This is the visible front of the touch controls in a meat fridge, worked with wet or greasy fingers; 2,000 are needed a year. It lies on a plastic housing whose closed front is 492 × 50 mm over its rounded edges and 2.5 mm thick, centred 2.5 mm above the fascia's own centre, and surrounds a display lens of 101.6 × 27.6 × 2 mm at that centre, with which it should be flush. From the same centre, a pilot light shines through a 4 mm hole 97 mm left and 9 mm up, and eight capacitive sensing springs, 8 mm across, press on the housing from behind: at 115 and 97 mm left, 9 mm down, and at 78 mm left, 78 mm right and 97 mm right, both 9 mm up and 9 mm down.

Capacitive keys work only through an insulator, which rules out a metal strip. Acrylic sheet is easy to wipe and can be cut and engraved without a mould.

The lens sets the thickness at 2 mm. Finger and spring are then 4.5 mm apart, housing included. The strip is 490 × 36 mm, nearly the housing's full width, and is glued on, so there are no screw heads to collect grease.

Its 102 × 28 mm window leaves 0.2 mm round the lens. The pilot light shows through a slot 5 mm long and 2.5 mm high. Left open, this slot and the housing's hole behind it would let water and grease in to the springs and their electronics. The slot is therefore filled with clear, light-curing acrylic resin before the strip is glued on. The strip lies face down on a release film until the resin has set, so the filling is flush with the face.

Each key is marked by an engraved ring 10 mm across, 0.2 mm wide and 0.3 mm deep. A finger can feel it, and 1.7 mm of material remains below, so the surface stays closed over the springs.

CAD program (OpenSCAD, mm):

```openscad
// Control fascia.

$fn = 96;

FASCIA = [490, 36, 2];
WINDOW = [102, 28];
KEY_D = 10;
KEY_ROW = 9;
KEYS = [
    [-115, -KEY_ROW],
    [-97, -KEY_ROW],
    for (x = [-78, 78, 97], y = [-KEY_ROW, KEY_ROW]) [x, y]
];
PILOT_LAMP = [-97, KEY_ROW];

eps = 0.01;

module slot(length, d) {
    hull()
        for (x = [-1, 1] * (length - d) / 2)
            translate([x, 0]) circle(d = d);
}

module fascia() {
    linear_extrude(FASCIA[2])
        difference() {
            square([FASCIA[0], FASCIA[1]], center = true);
            square(WINDOW, center = true);
            translate(PILOT_LAMP) slot(5, 2.5); // for the pilot light; filled flush with clear resin
        }
}

// rings by which a finger finds the keys
module rings() {
    translate([0, 0, FASCIA[2] - 0.3])
        linear_extrude(0.3 + eps)
            for (key = KEYS)
                translate(key)
                    difference() {
                        circle(KEY_D / 2 + 0.1);
                        circle(KEY_D / 2 - 0.1);
                    }
}

difference() {
    fascia();
    rings();
}
```
